One plate a year closes a walking robot's body from above. Datum: body centre, plate underside; x right, y rear, mm.

- Corner servos: shafts at (±58, ±111), cases pointing inward at 45°. M2 threads lie 14 and 28 behind each shaft, 15 apart. Their 20 mm discs are already fitted when the plate is lowered. Each leg loads its corner with 40 N in plane.
- Pillars, M3: (±36, 42).
- Circuit board: M3 at (±26, -27) and (±26, 71), underside at z = 13.
- Converter, 55 g, hung below from M3 at (-20, 53) and (-20, 71).
- Receiver, 39 wide, 43 long: centred on x = -3, tilted 7°, overhanging the front edge at y = -95 by 6.
- Switch bracket below: M2 at (24, -91) and (24, -83).
- Two 3.4 mm wires cross the right edge at y = -39, z = 11, 5.5 apart.
- Arms rise beyond x = ±32 within y = ±29.

Nearly everything on this plate is a position to hold, so a single PLA print with its bosses grown on suits a quantity of one. It prints on its flat underside.

The plate is 4 mm thick. Four lobes reach out to the corner servos, each with a round notch of 12.7 mm radius, so the plate drops past the 10 mm radius discs. The waist narrows to x = ±27.5 mm between y = ±31 mm, which leaves 4.5 mm beside the rising arms. The board's two front bosses stand out past that edge to x = ±30 and leave 2 mm.

Screws that will be undone again get heat-set M3 inserts. The board stands on four 8 mm bosses, 9 mm above the deck. Two more bosses take the converter's inserts from below, since 4 mm of plate is too thin for a 5 mm insert. A wedge gives the receiver its 7° seat. At the right edge a 3 mm lug with two 4 mm holes holds the wires. Two windows under the board save plastic.

CAD program (FreeCAD, mm):

```python
"""Upper plate. It is drawn with the brief's x and y, but with its underside at Z = 16.5.
The result is then turned: the brief's x runs along Y, and its y along -X."""

import math
import FreeCAD as App
import Part
from FreeCAD import Vector

SERVO_TOP = 16.5
CASE_HOLES = [(x, y) for x in (-14, -28) for y in (-7.5, 7.5)]
M2_CLEAR = 2.4
M3_CLEAR = 3.4
INSERT_D = 4
INSERT_HOLE = 6
PLAY = 0.3  # a side, where prints slide
CORNER_X, CORNER_Y = 58, 111
PLATE_T = 4
LOBE_W = 24
DISC_ROOM = 12.7  # radius of the notch that lets a servo's disc past
DECK = SERVO_TOP + PLATE_T
PLATE_END = 95
UPPER_SIDE = 44
WAIST_X = 27.5
WAIST_Y = 31
POSTS = [(-36, 42), (36, 42)]
REAR_CONVERTER_AT = (-47, 62)
CONVERTER_SCREWS = [(-27, -9), (-27, 9)]
OUTLET_PITCH = 5.5
WIRE_LUG, WIRE_LUG_Y, WIRE_LUG_Z = (3, 14, 12), -39, DECK + 7
RECEIVER, RECEIVER_X, RECEIVER_TILT, RECEIVER_NOSE = (39, 43, 11), -3, 7, 6
SWITCH_AT = (24, -109)
ANGLE_SCREWS = [(0, 18), (0, 26)]
BOARD_Y = 22
BOARD_RAISE = 9
BOARD_HOLES = [(x, y) for x in (-26, 26) for y in (-49, 49)]
POWER_WIRE = 3.4
LEGS = {  # name: side, end
    "front right": (1, -1),
    "front left": (-1, -1),
    "rear left": (-1, 1),
    "rear right": (1, 1),
}
UP = Vector(0, 0, 1)


def mirrored(half):
    return [*half, *((-x, y) for x, y in reversed(half))]


def heading(side, end):
    """The way that a leg's mount points, seen from above."""
    return math.degrees(math.atan2(end, side))


def seat_at(x, y, angle):
    """Placement on the plate's underside, turned about Z."""
    return App.Placement(Vector(x, y, SERVO_TOP), App.Rotation(UP, angle))


CORNERS = [seat_at(side * CORNER_X, end * CORNER_Y, heading(side, end)) for side, end in LEGS.values()]
CORNER_HOLES = [at.multVec(Vector(x, y, 0)) for at in CORNERS for x, y in CASE_HOLES]
BOARD_SEAT = Vector(0, BOARD_Y, DECK + BOARD_RAISE)
CONVERTER_SEAT = seat_at(*REAR_CONVERTER_AT, 180)


def upright_edges(shape):
    return [e for e in shape.Edges if e.BoundBox.ZLength > PLATE_T / 2]


def plate_outline(side):
    """Four lobes for the corner servos, and a waist for the shoulders."""
    corner = seat_at(CORNER_X, CORNER_Y, 45)
    outer = corner.multVec(Vector(-9, -LOBE_W / 2, 0))
    inner = corner.multVec(Vector(-9, LOBE_W / 2, 0))
    quarter = [
        (WAIST_X, WAIST_Y),
        (side, WAIST_Y),
        (side, outer.y - outer.x + side),
        (outer.x, outer.y),
        (inner.x, inner.y),
        (inner.x - inner.y + PLATE_END, PLATE_END),
    ]
    points = [Vector(x, y, SERVO_TOP) for x, y in mirrored([(x, -y) for x, y in reversed(quarter)] + quarter)]
    outline = Part.Face(Part.makePolygon(points + points[:1])).extrude(Vector(0, 0, PLATE_T))
    outline = outline.makeFillet(3, [e for e in upright_edges(outline) if abs(e.CenterOfMass.y) < PLATE_END + 1])
    notches = [Part.makeCylinder(DISC_ROOM, PLATE_T, at.Base) for at in CORNERS]
    holes = [Part.makeCylinder(M2_CLEAR / 2, PLATE_T, p) for p in CORNER_HOLES]
    return outline.cut(notches + holes)


def window(x, y):
    box = Part.makeBox(30, 26, PLATE_T, Vector(x - 15, y - 13, SERVO_TOP))
    return box.makeFillet(5, upright_edges(box))


def along_the_bed(part):
    """The plates fit the printer only with their length along X."""
    return part.rotated(Vector(0, 0, 0), UP, 90)


plate = plate_outline(UPPER_SIDE)
holes = [
    Part.makeCylinder(M2_CLEAR / 2, PLATE_T, Vector(SWITCH_AT[0] + x, SWITCH_AT[1] + y, SERVO_TOP))
    for x, y in ANGLE_SCREWS
]
holes += [Part.makeCylinder(M3_CLEAR / 2, PLATE_T, Vector(x, y, SERVO_TOP)) for x, y in POSTS]
# Windows under the board
windows = [window(0, 0), window(5, 50)]
plate = plate.cut(holes + windows)

# Sloping seat for the receiver
seat = RECEIVER[1] - RECEIVER_NOSE
seat_w = RECEIVER[0] - 4
seat_x = RECEIVER_X - seat_w / 2
low = Vector(seat_x, -PLATE_END, DECK)
foot = Vector(seat_x, seat - PLATE_END - 1, DECK)
top = foot + Vector(0, 0, (seat - 1) * math.tan(math.radians(RECEIVER_TILT)))
slope = Part.Face(Part.makePolygon([low, foot, top, low])).extrude(Vector(seat_w, 0, 0))

# Bosses with heat-set inserts for the rear converter and for the board
converter_points = [CONVERTER_SEAT.multVec(Vector(x, y, 0)) for x, y in CONVERTER_SCREWS]
board_points = [BOARD_SEAT + Vector(x, y, 0) for x, y in BOARD_HOLES]
bosses = [Part.makeCylinder(INSERT_D, INSERT_HOLE + 2, p) for p in converter_points]
bosses += [Part.makeCylinder(INSERT_D, BOARD_RAISE + PLATE_T, Vector(p.x, p.y, SERVO_TOP)) for p in board_points]
inserts = [Part.makeCylinder(INSERT_D / 2, INSERT_HOLE + 1, p, Vector(0, 0, -1)) for p in board_points]
inserts += [Part.makeCylinder(INSERT_D / 2, INSERT_HOLE, p) for p in converter_points]
plate = plate.fuse([slope] + bosses).removeSplitter().cut(inserts)

# A lug holds the two 7 V wires out of the right shoulder's way
lug_x = UPPER_SIDE - WIRE_LUG[0] * 1.5
lug = Part.makeBox(*WIRE_LUG, Vector(lug_x, WIRE_LUG_Y - WIRE_LUG[1] / 2, DECK))
wires = [
    Part.makeCylinder(POWER_WIRE / 2 + PLAY, WIRE_LUG[0], Vector(lug_x, WIRE_LUG_Y + y, WIRE_LUG_Z), Vector(1, 0, 0))
    for y in (-OUTLET_PITCH / 2, OUTLET_PITCH / 2)
]
plate = plate.fuse(lug.cut(wires)).removeSplitter()

result = along_the_bed(plate)
Part.show(result)
```
